- Traps the edge of the glass tape that holds a rotor's magnets. One sits at each end of the rotor: 6,000 a year.
- Datum: outer end face of the rotor's 6061 end plate, z = 0, inward negative.
- Plate: land 42.08 across, from z = -2 to 0. Its end face is flat from radius 18 to 20.7.
- Tape: wound surface 42.0 across, from z = -6.5 to -2.
- The rotor turns at 4,000 rpm in a 45 bore and is 44 across over the tape.
- It reaches about 105 °C and must stay tight without glue.

The ring has to grip the plate at every temperature, so it is of the same alloy, 6061, and both grow alike. It is turned from tube in one holding.

Its bore is 42 mm against a land of 42.08 mm. That stretches it by 0.08/42 = 0.19%, at most 131 MPa, about half of what the alloy bears. Warmed to 150 °C it opens by 0.13 mm and drops on.

The outside is 44 mm, level with the tape, which keeps 0.5 mm of running gap and leaves a 1 mm wall. From the plate's end it reaches 6 mm inward: 2 mm on the land and 4 mm over the tape.

A lip 1 mm thick, bored to 38 mm, stops against the plate's end, so the ring needs no measuring when fitted. The inner mouth is opened by 0.3 mm, so it does not scrape the tape.

The part in CadQuery (millimetres):

```python
"""Securing ring."""

import cadquery as cq

ROTOR_D = 44
RING_BORE, RING_L, RING_LIP, RING_LIP_D = 42, 6, 1, 38

RING_INSIDE = [(RING_BORE / 2 + 0.3, -RING_L), (RING_BORE / 2, 0.6 - RING_L), (RING_BORE / 2, 0), (RING_LIP_D / 2, 0), (RING_LIP_D / 2, RING_LIP)]

# The face through (radius, z) that is revolved about z.
ring = (
    cq.Workplane("XZ")
    .polyline([*RING_INSIDE, (ROTOR_D / 2, RING_LIP), (ROTOR_D / 2, -RING_L)])
    .close()
    .revolve(360, (0, 0, 0), (0, 1, 0))
)

result = ring
```
